A shift wire has to swing a derailleur's steel inner link, and this part is the lever that it pulls on. Origin: axis of the link's rear pin, at the upper face of its lower arm; x forward along the link, y inboard, z up the pin, in mm.

The pin is 4.42 across, its head's seat at z -6. The lower arm is 1.5 thick and runs back as a tongue to x -25, where it spans y 2.4 to 5.4. An upright bridge, which spans y 9.9 to 11.4, joins it to an upper arm at z 17; the bridge's rear edge is at x -14.5.

The 1.2 wire leaves its housing at (-14.6, -32.9, 21.3), in axes that stay with the frame while the link turns from -9° to 46°. It ends in a clamp under the lower arm at (17.5, 8.2). The full swing must use 29 of wire. Worst pull: 250 N. It gets wet and muddy. 100,000 a year.

The wire's path needs a curved, tilted groove, which is costly in metal and free in a mould. PA6-GF30 is stiff enough and light.

The groove's floor reaches 49.6 mm behind the pin. From there the straight run to the housing shortens by about 28 mm over the swing, and 1 mm more unwinds from the tip. The groove's plane is tilted 43 degrees to the link, because the housing's end lies on one side of that plane at the start and on the other at the end. Round the tip the groove is 1.5 mm deep, so the wire sits below its edges.

The pin alone would let the fin turn, so a socket with 0.12 mm of play wraps the link's tongue. The pull also bends the tip up and forward; a strut therefore leans on the rear edge of the link's bridge, near its top.

The disc is 4.8 mm thick, with a recess and a window to even out the walls. Its strength at 250 N is still to be tested.

CAD program (CadQuery, mm):

```python
"""Cable fin, drawn with the groove's middle plane as XY. The origin is on the pin's axis at the brief's z 2; FIN holds the brief's axes."""

from math import radians, tan
import cadquery as cq

SLIDE_DRAFT = 0.8
HOLE_D = 4.5
INNER_T = 1.5
BRIDGE = (-14.5, -1)
TONGUE = [(BRIDGE[0], 6.1), (-25, 5.4, 1), (-25, 2.4, 1), (-4, -5, 8)]  # the fin turns the link by it
FIN_TILT, FIN_RISE, FIN_T, FIN_HUB, FIN_ROOT, FIN_EDGE = 43, 2, 4.8, (-6, -0.7), -14.3, 1.2
FIN_DISC = [(-33.5, -15.8, 1), (-44.7, -7.2, 6), (-56.9, -3.9, 6.9), (-39.6, 15.1, 15), (-25, 15.4, 9), (-19.5, 10.3, 3), (-13.5, 10.3), (-13.5, -3.8),
            (-26, -6.8, 12)]
FIN_ARM = [(8, -7.2, 6.8), (-3.5, -7.2, 6.5), (-12, -4.2, 10), (-24, 1, 30), (-37, 1.6, 8), (-42, 5.5), (8, 6.6, 6.8)]
FIN_RECESS, FIN_WEB = [(-33, -12, 1), (-42.5, -5.3, 6), (-41.5, 5, 2), (-20, 1, 1), (-20, -13)], 1.2
FIN_WINDOW = [(-37, -8.3, 0.8), (-41, -2, 6), (-39.5, 3, 0.8), (-31.7, 0.6, 0.8)]
FIN_POCKET = [(-38, 5.3, 1), (-29, 3.5, 1), (-29, 9.5, 1), (-35, 9.5, 1)]
FIN_PAD, FIN_PAD_TOP, SOCKET_PLAY = [(-28, 0, 1.5), (-15, -2), (-15, 9.3), (-28, 8.5, 1.5)], 4.8, 0.12  # over the link's tongue
FIN_STRUT, STRUT_Y = [(-31, 0), (-13, 0), (-13, 18), (-17, 18, 1.5), (-31, 2)], (-3.4, 0.6)  # leans on the link's upper bend
FIN_TRACK, TRACK_W, TRACK_END = [(-15, -25.7), (-52.4, -1.25, 5.4), (-40.7, 11.7, 9.4), (-15, 12.2)], 1.8, -20
FIN = cq.Location((0, 0, 0), (1, 0, 0), FIN_TILT) * cq.Location((0, 0, -FIN_RISE))  # the linkage's frame on the fin


def outline(corners):
    """A sketch from corners, each (x, y) or (x, y, radius)."""
    points = [c[:2] for c in corners]
    sketch = cq.Sketch().polygon([*points, points[0]])
    for x, y, *radius in corners:
        if radius:
            sketch = sketch.vertices(cq.selectors.NearestToPointSelector((x, y, 0))).fillet(radius[0]).reset()
    return sketch


def prism(corners, plane, offset, length, draft=0):
    """An outline on an offset plane, extruded along its normal or, for a negative length, against it; it narrows by draft."""
    solid = cq.Workplane("XY").placeSketch(outline(corners)).extrude(length, taper=draft)
    return place(solid, cq.Workplane(plane).workplane(offset=offset).plane.location)


def place(body, location):
    return cq.Workplane(obj=body.val().moved(location))


def rectangle(x0, x1, y0, y1):
    return [(x0, y0), (x1, y0), (x1, y1), (x0, y1)]


def slope(length, angle):
    return length * tan(radians(angle))


def fin_track():
    """The wire's groove round the fin, and the room outside it."""
    half = TRACK_W / 2 + slope(40, 0.5)
    track = prism(rectangle(-24, 18, -half, half), "YZ", TRACK_END - 40, 40, 0.5)
    return track.cut(prism(FIN_TRACK, "XY", -3, 6))


def fin_seat():
    """The room over the fin's hub."""
    seat = prism(rectangle(FIN_ROOT - slope(45, SLIDE_DRAFT), 14, -10, 14), "XY", FIN_HUB[1] + 45, -45, SLIDE_DRAFT)
    return place(seat, FIN)


def fin_socket():
    """The room that the inner link's lower arm takes in the fin."""
    wire = outline([*TONGUE, (40, -5.4), (40, 12), (BRIDGE[0], 11.5)]).wires().val()
    socket = (
        cq.Workplane("XY")
        .add(wire)
        .toPending()
        .offset2D(SOCKET_PLAY, "intersection")
        .extrude(INNER_T + 2 * SOCKET_PLAY)
        .translate((0, 0, -INNER_T))
    )
    return place(socket, FIN)


def cable_fin_moulding():
    fin = prism(FIN_DISC, "XY", 0, FIN_T / 2, 2).union(prism(FIN_DISC, "XY", 0, -FIN_T / 2, 2))
    fin = fin.faces("<Z").edges().fillet(0.7)
    fin = fin.cut(prism(FIN_RECESS, "XY", -FIN_T, FIN_T - FIN_WEB, 8))

    arm = prism(FIN_ARM, "XY", FIN_HUB[0], 14).faces("<Z").edges().fillet(FIN_EDGE)
    front = cq.Workplane("YZ", origin=(FIN_ROOT - 1, 0, 0)).rect(100, 100).extrude(100)
    above = cq.Workplane("XY").rect(200, 200).extrude(100)
    rib = place(arm.cut(front), FIN).cut(above)
    hub = place(arm.intersect(front).cut(above.translate((0, 0, FIN_HUB[1]))), FIN)
    fin = fin.union(rib).union(hub)

    fin = fin.union(prism(FIN_PAD, "XY", 0, FIN_PAD_TOP, 5))
    strut = prism(FIN_STRUT, "XZ", -STRUT_Y[1], STRUT_Y[1] - STRUT_Y[0])
    fin = fin.union(strut.intersect(prism(rectangle(-35, 0, *STRUT_Y), "XY", 0, 20, 1)))

    fin = fin.cut(prism(FIN_POCKET, "XY", FIN_T, -FIN_T, 3))
    fin = fin.cut(prism(FIN_WINDOW, "XY", FIN_T / 2, -FIN_T / 2 - FIN_WEB, 3))
    return fin.cut(fin_track()).cut(fin_seat()).cut(fin_socket())


hole = place(cq.Workplane("XY").circle(HOLE_D / 2).extrude(100, both=True), FIN)

result = cable_fin_moulding().cut(hole)
```
